On the side away from the reducer, a robot's shoulder and elbow each turn on a hollow pivot, the same piece in both, so 400 a year. Measured from the seat on the outside of the fork's cheek, the cheek is 13 mm thick with an 85 mm bore, six M6 threads on a 99 mm circle and a 114 mm recess round them. A ball bearing, 80 × 100 × 10 mm, sits in the moving link 20 to 30 mm inward, with 0.5 mm left free behind it in its seat. It must be free to slide on the pivot, because the reducer alone locates the joint. A 15 mm cable bundle passes through the middle and flexes as the joint turns. Allow 10 kN radially in a crash, and make it removable after years in a dirty shop.

The cables want the largest hole, and the bearing's 80 mm bore sets the limit. A 68 mm bore leaves 6 mm of wall under the bearing. Strength is no issue: 10 kN acting 12 mm from the cheek gives about 3 MPa in the 85 mm neck.

It is turned from C45 in two chuckings and left bright. The journal is 0.015 mm under 80 mm, so the inner ring slides and the pivot can't fight the reducer over side position. The neck is 0.03 mm under 85 mm to locate in the cheek, and its end forms the shoulder beside the bearing. The two meet at 20 mm, but the bearing can back away by the 0.5 mm behind it.

A flange 112 mm across and 8 mm thick takes the six screws. Two threaded M6 holes between them let a fitter jack the piece out with screws when it has stuck.

CAD program (build123d, mm):

```python
"""Trunnion."""

import math
from collections import namedtuple
from build123d import *

DOWN = (Align.CENTER, Align.CENTER, Align.MAX)
CUT = Mode.SUBTRACT
WAYS = {"+X": (1, 0, 0), "-X": (-1, 0, 0), "+Y": (0, 1, 0), "-Y": (0, -1, 0), "+Z": (0, 0, 1), "-Z": (0, 0, -1)}


def facing(origin, normal, x="+X"):
    """A frame on a face: its z is the face's normal."""
    return Plane(origin, x_dir=WAYS.get(x, x), z_dir=WAYS.get(normal, normal)).location


def polar(radius, angle):
    return radius * math.cos(math.radians(angle)), radius * math.sin(math.radians(angle))


def ring(circle, count, start=0):
    return tuple(polar(circle / 2, start + 360 * k / count) for k in range(count))


FLOOR = Location()  # the pivot's own frame: z is its axis, 0 at the seat on the cheek and minus inward
LEAD_IN = 0.5
SLIP = 0.03
FLOAT_FIT = 0.015
CLEARANCE = {3: 3.4, 4: 4.5, 5: 5.5, 6: 6.6, 8: 9, 10: 11}
WASHER = {4: (4.3, 8, 0.5), 5: (5.3, 10, 1), 6: (6.4, 17, 3), 8: (8.4, 16, 1.6)}  # 300 HV, on slots and where screws bear on cast aluminium or laminate: bore, outside, thick
Bolts = namedtuple("Bolts", "seat spots m grip length kind washer", defaults=["Screw", 0])  # seat: the tapped face; washer: its thickness
TRUNNION_FLANGE, TRUNNION_THICK, TRUNNION_FIT, TRUNNION_NECK, TRUNNION_BORE = 112, 8, 85, 20, 68
TRUNNION_SPOTS, JACKING_SPOTS = ring(99, 6), ring(99, 2, 90)
SIDE_BEARING = (80, 100, 10)
FORK_NEAR = -91
ELBOW_TRUNNION = facing((0, FORK_NEAR - 13, 0), "-Y")
ELBOW_TRUNNION_BOLTS = Bolts(ELBOW_TRUNNION, TRUNNION_SPOTS, 6, TRUNNION_THICK, 20)


def spin(points, seat=FLOOR, mode=Mode.ADD):
    """Revolves a half section (radius, z) about the seat's z."""
    revolve(seat * Face(Wire.make_polygon([(r, 0, z) for r, z in points])), Axis(seat), mode=mode)


def holes(seat, spots, d, depth, above=0):
    with Locations(*[seat * Pos(x, y, above) for x, y in spots]):
        Cylinder(d / 2, depth + above, align=DOWN, mode=CUT)


def head_seat(bolts):
    return WASHER[bolts.m][1] + 1 if bolts.washer else {3: 6, 4: 7.5, 5: 10, 6: 11, 8: 15, 10: 18}[bolts.m]


def cleared(bolts, sunk=0, through=None):
    """Clearance holes, with seats for the heads sunk so deep."""
    under_head = bolts.seat * Pos(0, 0, bolts.grip)
    holes(under_head, bolts.spots, CLEARANCE[bolts.m], (through or bolts.grip) + 0.5, 0.5)
    if sunk:
        holes(under_head, bolts.spots, head_seat(bolts), 0, sunk)


Turned = namedtuple("Turned", "outside inside")  # (radius, z) points, both rising in z


def stepped(z, *steps, way=1):
    """A profile of (diameter, end) steps from z, with every outer corner chamfered; way -1 is a bore."""
    points = []
    for k, (d, end) in enumerate(steps):
        lead = [min(LEAD_IN, way * (d - steps[n][0]) / 2) if 0 <= n < len(steps) else LEAD_IN for n in (k - 1, k + 1)]
        points += [(d / 2 - way * lead[0], z), (d / 2, z + lead[0])] if lead[0] > 0.1 and d else [(d / 2, z)]
        points += [(d / 2, end - lead[1]), (d / 2 - way * lead[1], end)] if lead[1] > 0.1 and d else [(d / 2, end)]
        z = end
    return list(dict.fromkeys(points))


def turned(z, outside, inside=None):
    return Turned(stepped(z, *outside), stepped(z, *(inside or [(0, outside[-1][1])]), way=-1))


def blank(shape):
    spin(shape.outside + shape.inside[::-1])


TRUNNION = turned(-TRUNNION_NECK - SIDE_BEARING[2], [(SIDE_BEARING[0] - FLOAT_FIT, -TRUNNION_NECK), (TRUNNION_FIT - SLIP, 0), (TRUNNION_FLANGE, TRUNNION_THICK)], [(TRUNNION_BORE, TRUNNION_THICK)])


def flanged(shape, bolts, sunk=0):
    """A turned piece with one ring of screw holes."""
    with BuildPart() as part:
        blank(shape)
        if bolts:
            cleared(bolts._replace(seat=FLOOR), sunk)
    return part.part


with BuildPart() as trunnion:
    add(flanged(TRUNNION, ELBOW_TRUNNION_BOLTS))
    holes(Pos(0, 0, TRUNNION_THICK), JACKING_SPOTS, 6, TRUNNION_THICK)

result = trunnion.part
```
